A motor-driven pawl must turn a spring-charging shaft. It picks the shaft up once per turn and can then be lifted clear.

Datum: the shaft's axis, and the sprocket-side face of the pawl.
- Shaft 25 mm, with an 8 mm cross pin 15.5 mm from the datum face, square to the driving face.
- Pawl 8 mm thick, with 0.5 mm of side play. Its tip is an arc of 25.45 mm radius about its pivot.
- The pivot lies 25.5 mm behind the driving face and 21 mm to the side of the axis.
- A bearing housing starts 23 mm from the datum face.
- Torque 53 N m, so about 2500 N at the pawl.
- 10,000 charges, greased.
- 1500 a year.

One pick-up per turn needs one tooth. Its face lies in a plane through the axis, so the pawl's push at 21 mm radius runs straight through the pivot and doesn't throw the pawl out.

The arc meets the flat face along a line 8 mm long. 2500 N there gives about 670 MPa of contact pressure, which calls for a hard skin: 16MnCr5, turned, the tooth gap milled, case-hardened, the bore ground.

The toothed disc is 48 mm across and the gap's floor lies 18 mm from the axis. That makes the face 6 mm high and leaves 5.5 mm of wall over the shaft. The gap runs 9.5 mm deep along the axis, so a pawl at the end of its play stays off the corner radius.

Behind it a 40 mm hub takes the cross pin. The whole is 22.5 mm long, 0.5 mm short of the housing.

The model, in FreeCAD:

```python
"""Ratchet."""

import FreeCAD as App
import Part
from FreeCAD import Vector
import math

SIDE_PLAY = 0.5
HUB_D = 44
HUB_PIN_D = 8
CHARGE_D = 25
CHARGE_HUB = 40
PAWL_T = 8
RATCHET_PIN = 15.5
RATCHET_D, RATCHET_L, RATCHET_ROOT, RATCHET_CORNER, RATCHET_FLOOR = 48, 22.5, 18, 1.5, 1
HUB_FILLET = 0.8


def turned(*edges):
    """Revolves a profile in (radius, z)."""
    face = Part.Face(Part.Wire(edges))
    return face.revolve(Vector(0, 0, 0), Vector(0, 0, 1), 360)


def cross_hole(diameter, z):
    """Drills for a cross pin, square to the driving face."""
    reach = HUB_D / 2 + 0.5
    return Part.makeCylinder(diameter / 2, 2 * reach, Vector(0, -reach, z), Vector(0, 1, 0))


bore, rim, hub, high = CHARGE_D / 2, RATCHET_D / 2, CHARGE_HUB / 2, PAWL_T + SIDE_PLAY + RATCHET_FLOOR

gap = Part.makeBox(RATCHET_D - RATCHET_ROOT, rim, high, Vector(RATCHET_ROOT, -rim, 0))
gap = gap.makeFillet(RATCHET_CORNER, [e for e in gap.Edges if abs(e.CenterOfMass.z - high / 2) < 0.01])
gap = gap.makeFillet(RATCHET_FLOOR, [e for e in gap.Edges if e.CenterOfMass.z > high - 0.01])

# The profile runs from the top of the hub's fillet round to its foot
profile = Part.makePolygon([Vector(r, 0, z) for r, z in (
    (hub, PAWL_T + HUB_FILLET),
    (hub, RATCHET_L - 0.5),
    (hub - 0.5, RATCHET_L),
    (bore + 0.5, RATCHET_L),
    (bore, RATCHET_L - 0.5),
    (bore, 0.5),
    (bore + 0.5, 0),
    (rim, 0),
    (rim, PAWL_T),
    (hub + HUB_FILLET, PAWL_T),
)])
mid = HUB_FILLET * (1 - math.sqrt(0.5))
corner = Part.Arc(
    Vector(hub + HUB_FILLET, 0, PAWL_T),
    Vector(hub + mid, 0, PAWL_T + mid),
    Vector(hub, 0, PAWL_T + HUB_FILLET),
).toShape()

ratchet = turned(*profile.Edges, corner)
ratchet = ratchet.cut(gap)
ratchet = ratchet.cut(cross_hole(HUB_PIN_D, RATCHET_PIN))

result = ratchet
Part.show(result)
```
